- Closes the spring chamber of a hydraulic door closer and carries the screw that sets spring force.
- Port in the aluminium housing, depths from its mouth: Ø36.5 to 2 mm, Ø34.2 O-ring bore to 5 mm (its outer end, at 2 mm, flares at 20° a side to Ø35.2 to lead in the ring, Ø35 when free), then M33×1.5 to 13 mm.
- O-ring for that bore: 31×2.
- The adjusting screw's Ø8.9 stem passes through on the axis and turns by hand tool. Its O-ring has a 1.5 mm cord on a Ø6.5 groove, Ø9.5 when free.
- The screw's Ø14 collar pushes outward on the plug's inner face, 11 mm below the port's mouth, with up to 1,600 N. A Ø12 clip holds the stem 11.25 mm from the collar.
- The outer face must end flush with the port.
- Oil inside, −15 to 40 °C.
- 100,000 a year.

A round part with a thread and two seals is a turning job: aluminium 6061-T6 bar.

The Ø36 flange, 2 mm thick, seats in the port and sets the depth. Behind it the thread relief is cut to Ø31 and 3 mm wide, so it is also the O-ring's groove. The ring is squeezed from 2 to 1.6 mm, or 20%.

About 5 mm of full thread remains. At 1,600 N it shears at roughly 1,600 / (π × 33 × 5 × 0.5) = 6 MPa, so the plug can stay 11 mm long. That leaves the stem 0.25 mm of end play under its clip.

The bore is 9 mm, which squeezes the stem's ring to 1.25 mm. Its inner end opens to 9.8 mm, wider than the free ring, because the stem enters from there.

Two 3 mm holes, 24 mm apart and 3.5 mm deep, take a pin spanner. They lie outside the clip and leave the face flush.

The part in OpenSCAD (millimetres):

```openscad
// Power plug.

$fn = 96;
eps = 0.01;

PLUG_L = 11;
PLUG_FLANGE = 2;
PLUG_NECK = 3;
POWER_THREAD = 33;
LEAD_IN = 0.8;
SPANNER_D = 3;
SPANNER_DEPTH = 3.5;
SPANNER_PITCH = 24;
STEM_BORE = 9;

// A solid of revolution about Z from [diameter, z] corners.
module turned(outline) {
    rotate_extrude()
        polygon([for (p = outline) [p[0] / 2, p[1]]]);
}

module spanner_holes() {
    difference() {
        children();
        for (x = [-SPANNER_PITCH / 2, SPANNER_PITCH / 2])
            translate([x, 0, -SPANNER_DEPTH])
                cylinder(d = SPANNER_D, h = SPANNER_DEPTH + eps);
    }
}

// From the outer face at z = 0 inward; the thread's relief is the O-ring's groove.
function plug_outline(thread) =
    let (neck = PLUG_FLANGE + PLUG_NECK)
    [
        [thread + 2, 0],
        [thread + 3, -0.5],
        [thread + 3, -PLUG_FLANGE],
        [thread - 2, -PLUG_FLANGE],
        [thread - 2, -neck],
        [thread, -neck],
        [thread, 1 - PLUG_L],
        [thread - 2, -PLUG_L]
    ];

module plug() {
    turned(concat(
        [[STEM_BORE, 0]],
        plug_outline(POWER_THREAD),
        [[STEM_BORE + LEAD_IN, -PLUG_L], [STEM_BORE, LEAD_IN - PLUG_L]]
    ));
}

spanner_holes() plug();
```
